The arms of a spraying drone swing on hinges for transport. This part joins a left arm's tube to its hinge and is pulled shut by a latch.

Datum: the hinge axis, midway between its two pins. x runs along the opened arm, y across it.

- Fork: 64 mm between its cheeks. A 16 mm pin enters from each side, held by an M8 screw into a press-in nut with an 11 mm shank.
- Tube: 50 mm carbon. Its axis is at y = −20 and leans 6.4° out of the plane square to the pins, toward −z. It can start at x = 26.
- Cables and a 10 mm hose pass between the pins into the tube.
- Latch: a round nose of 5 mm radius, 24 mm wide, pulls toward the hinge at x = 31, y = −71. A buffer with an M4 stud pushes back at x = 19, y = −68, with 450 N. The latch's two links, 2.5 mm thick and 24.8 mm apart, turn about x = 0, y = −68 and stop against this part.
- Stop: a wall across the fork at x = 0, from y = −45 to −51. The latched arm stands 0.5 mm off it.
- Load: 314 N of thrust, 9° off the pins' direction and 735 mm out; about 3.3 kN on each pin, as the fork's bushes bear 70 mm apart. On a rear arm the thrust also turns the arm toward folding with 25 N m, and the rotor's drag with up to 18 N m more, which together add about 560 N at the latch's nose.
- 40,000 a year, exposed to spray.

Fork tongue, tube socket and latch ledge meet at odd angles, which suits a casting: A380, die cast, with a slide for the socket.

The socket is bored to 50.2 mm for glue and is 46 mm deep, with an M5 cross bolt as well. Its wall is 3.4 mm. At its root the thrust bends it with 314 x 0.709 = 223 N m, which gives about 31 MPa.

The tongue is hollow, with 45 mm between its walls, so cables and hose run straight through. Each wall is spot-faced and bored 3 mm deep for its pin. The pin then carries its 3.3 kN on the bore, at about 69 MPa, and the M8 screw only clamps.

A ledge stands out beside the socket. One face has a groove for the latch's nose and the other a tapped M4 hole for the buffer, so the two forces meet across about 7 mm of metal. With what the thrust and the rotor's drag add at the nose, the ledge bends at about 45 MPa.

Bores, seats and threads are machined, and the rest is painted.

CAD program (build123d, mm):

```python
"""Left arm root. The origin is the middle of the socket's floor and x runs along the tube; the hinge datum lies at (-25.8, 20, -2.9)."""

import math
from functools import cache
from build123d import *

PITCH = {3: 0.5, 4: 0.7, 5: 0.8, 6: 1, 8: 1.25}  # ISO 261 coarse
CLEAR = {3: 3.4, 4: 4.5, 5: 5.5, 6: 6.6}  # ISO 273 medium
PIN_ASIDE = 20
SPREAD = 45  # the opened arm's angle from a line square to the side of the drone's frame
CANT = 9  # of the pins from upright, about that line: rear arms fold upward, front arms downward
SOCKET_TILT = math.degrees(math.atan(math.sin(math.radians(SPREAD)) * math.tan(math.radians(CANT))))
TONGUE_IN, TONGUE_OUT, PIN_SEAT = 22.8, 31.3, 30.6
PIN_D = 16
PIN_SUNK = 3
PIN_NUT_D = 11
STOP_GAP = 0.5
LEDGE_T = 7.4
LEDGE_LIP = 2.2
LEDGE_END = -56
GROOVE_L = 13
ROOT_OUTLINE = [(40, -30), (STOP_GAP + 0.1, -30), (STOP_GAP, -24), (-13.5, 0), (-13.2, PIN_ASIDE), (-11, 28), (-4, 33), (40, 33)]
SOCKET_AT, SOCKET_L, SOCKET_D, ROOT_BOLT = 26, 46, 57, 30
LINK_AT, LINK_L, LINK_W, LINK_T, LINK_GAP = (0, -48), 43, 16, 2.5, 24.8
LATCH_LUG = 24.4
LINK_OVER = 0.9
LEVER_NOSE, LEVER_NOSE_R = (-12, -3), 5  # 14 degrees past centre
NOSE_SEAT = (LINK_AT[0] + LINK_L + LEVER_NOSE[0], LINK_AT[1] + LEVER_NOSE[1])
TUBE_D = 50
CUT, KEEP = Mode.SUBTRACT, Mode.INTERSECT
X, Y, Z = Vector(1, 0, 0), Vector(0, 1, 0), Vector(0, 0, 1)
SIDES = (1, -1)
ALONG_Y = Plane((0, 0, 0), x_dir=Z, z_dir=Y)  # sketches in (z, x)


def slope(degrees):
    return math.tan(math.radians(degrees))


def prism(outline, z0, z1, draft=0, r=0, mode=Mode.ADD, on=Plane.XY, turns=(0,)):
    """An outline with corners of radius r, extruded from z0 to z1 and narrowing by the draft; turns make a pattern about z."""
    clockwise = sum(a[0] * b[1] - a[1] * b[0] for a, b in zip(outline, [*outline[1:], outline[0]])) < 0
    with BuildSketch() as sketch:
        Polygon(*(outline[::-1] if clockwise else outline), align=None)
        if r:
            fillet(sketch.vertices(), r)
    solid = extrude(sketch.face(), abs(z1 - z0), dir=Z, taper=draft, mode=Mode.PRIVATE)
    solid = solid if z1 > z0 else solid.mirror(Plane.XY)
    add([on.location * Pos(0, 0, z0) * Rot(0, 0, turn) * solid for turn in turns], mode=mode)


def oblong(x0, x1, y0, y1):
    return [(x0, y0), (x1, y0), (x1, y1), (x0, y1)]


def block(x0, x1, y0, y1, z0, z1, draft=0, r=0, mode=Mode.ADD, on=Plane.XY):
    prism(oblong(x0, x1, y0, y1), z0, z1, draft, r, mode, on)


def posts(spots, d, z0, z1, draft=0, mode=Mode.ADD, on=Plane.XY):
    """Round bosses or holes, d across at z0 and narrowing by the draft."""
    high, foot = abs(z1 - z0), Plane((0, 0, z0), x_dir=X, z_dir=(0, 0, z1 - z0))
    solid = Solid.make_cone(d / 2, d / 2 - high * slope(draft), high, foot) if draft else Solid.make_cylinder(d / 2, high, foot)
    add([on.location * Pos(x, y) * solid for x, y in spots], mode=mode)


def disc(d, z0, z1, draft=0, mode=Mode.ADD, on=Plane.XY):
    posts([(0, 0)], d, z0, z1, draft, mode, on)


def hole(at, along, d, depth, **more):
    """A machined hole, as drill() takes it."""
    return {"at": tuple(Vector(at)), "along": tuple(Vector(along)), "d": d, "depth": depth, **more}


def tapped(at, along, size, depth, blind=False):
    reach = depth if blind else round(depth + 2 * PITCH[size], 1)
    return hole(at, along, round(size - PITCH[size], 1), round(reach + 3 * PITCH[size], 1), tap=size, tap_depth=reach)


def drill(holes):
    tools = [(h.get("ream", h["d"]), h["depth"], h) for h in holes] + [(h["tap"], h["tap_depth"], h) for h in holes if "tap" in h]
    add([Solid.make_cylinder(d / 2, depth, Plane(h["at"], z_dir=h["along"])) for d, depth, h in tools], mode=CUT)


def mirrored(piece, plane):
    with BuildPart() as other:
        add(piece)
        mirror(about=plane, mode=Mode.REPLACE)
    return other.part


def point(place, x=0, y=0, z=0):
    return (place * Pos(x, y, z)).position


def heading(place, way):
    return point(place, *way) - point(place)


ARM_IN_SEAT = Rot(0, 0, -SPREAD) * Pos(0, -PIN_ASIDE, 0)  # x along the spread arm, y toward the pins
SOCKET_IN_ARM = Pos(SOCKET_AT, 0, 0) * Rot(0, -SOCKET_TILT, 0)
ROOT_HEAD = SOCKET_IN_ARM.inverse()  # the root is drawn along its socket
ROOT_ACROSS = Plane(ROOT_HEAD * ALONG_Y.location)
BUFFER_SEAT = Plane((SOCKET_AT - LEDGE_T - (LINK_AT[1] + 26) * slope(1), LINK_AT[1], 0), x_dir=Z, z_dir=(-1, -slope(1), 0)).location  # behind the ledge
ROOT_UP = heading(ROOT_HEAD * ARM_IN_SEAT.inverse(), (Z + Y * slope(CANT)).normalized())


@cache
def root_core():
    with BuildPart() as core:
        disc(TUBE_D - 0.4, SOCKET_L, 0, 1, on=Plane.YZ)
        disc(TUBE_D - 12, 0, -9, 2, on=Plane.YZ)
    return core.part


@cache
def root_pocket():
    with BuildPart() as pocket:
        block(-TONGUE_IN, TONGUE_IN, -30, SOCKET_AT - 4, 60, -25, 0.6, 3, on=ROOT_ACROSS)
        block(-TONGUE_IN - 2, TONGUE_IN + 2, 9, SOCKET_AT - 4.5, 60, -25, 0.6, 5, on=ROOT_ACROSS)
    return pocket.part


@cache
def root_casting():
    with BuildPart() as root:
        for end in (35, -31):
            block(-TONGUE_OUT, TONGUE_OUT, -15, SOCKET_AT + 1, 0, end, 0.7, on=ROOT_ACROSS)
        prism(ROOT_OUTLINE, -40, 40, mode=KEEP, on=Plane(ROOT_HEAD))
        disc(SOCKET_D, -3, SOCKET_L, on=Plane.YZ)
        block(-LATCH_LUG / 2, LATCH_LUG / 2, SOCKET_AT - LEDGE_T, SOCKET_AT + LEDGE_LIP, -26, LEDGE_END, 1, 1, on=ROOT_ACROSS)  # the ledge for the latch
        wide = LINK_GAP / 2 + LINK_T + 1
        block(-wide, wide, SOCKET_AT - LEDGE_T + 1, SOCKET_AT - 1, -26, LINK_AT[1] + LINK_W / 2 + (SOCKET_AT - 1) * slope(LINK_OVER), 1, 1, on=ROOT_ACROSS)  # the links stop on this
        add([root_pocket(), root_core()], mode=CUT)
    return root.part


def root_bore():
    return [hole((SOCKET_L, 0, 0), -X, TUBE_D + 0.2, SOCKET_L)]


def root_faces():
    """Spot faces, and in them the pins' seats."""
    return [hole(point(ROOT_HEAD, 0, PIN_ASIDE, side * (PIN_SEAT + 2)), heading(ROOT_HEAD, Z * -side), d, depth)
            for d, depth in ((PIN_D + 2, 2), (PIN_D, PIN_SUNK + 2)) for side in SIDES]


def root_holes():
    return [*[hole(point(ROOT_HEAD, 0, PIN_ASIDE, side * (PIN_SEAT - PIN_SUNK)), heading(ROOT_HEAD, Z * -side), PIN_NUT_D - 0.2, 7, ream=PIN_NUT_D) for side in SIDES],
            tapped(point(ROOT_HEAD * BUFFER_SEAT), heading(ROOT_HEAD * BUFFER_SEAT, -Z), 4, LEDGE_T),
            hole(X * ROOT_BOLT + ROOT_UP * SOCKET_D / 2, -ROOT_UP, CLEAR[5], SOCKET_D)]


@cache
def make_right_arm_root():
    with BuildPart() as root:
        add(root_casting())
        with BuildSketch(Plane(ROOT_HEAD * Pos(NOSE_SEAT[0], NOSE_SEAT[1] + GROOVE_L / 2))):  # the groove for the lever's nose
            SlotCenterToCenter(GROOVE_L, 2 * LEVER_NOSE_R, rotation=90)
        extrude(amount=20, both=True, mode=CUT)
        drill(root_bore() + root_faces() + root_holes())
    return root.part


@cache
def make_left_arm_root():
    return mirrored(make_right_arm_root(), Plane.XY)


result = make_left_arm_root()
```
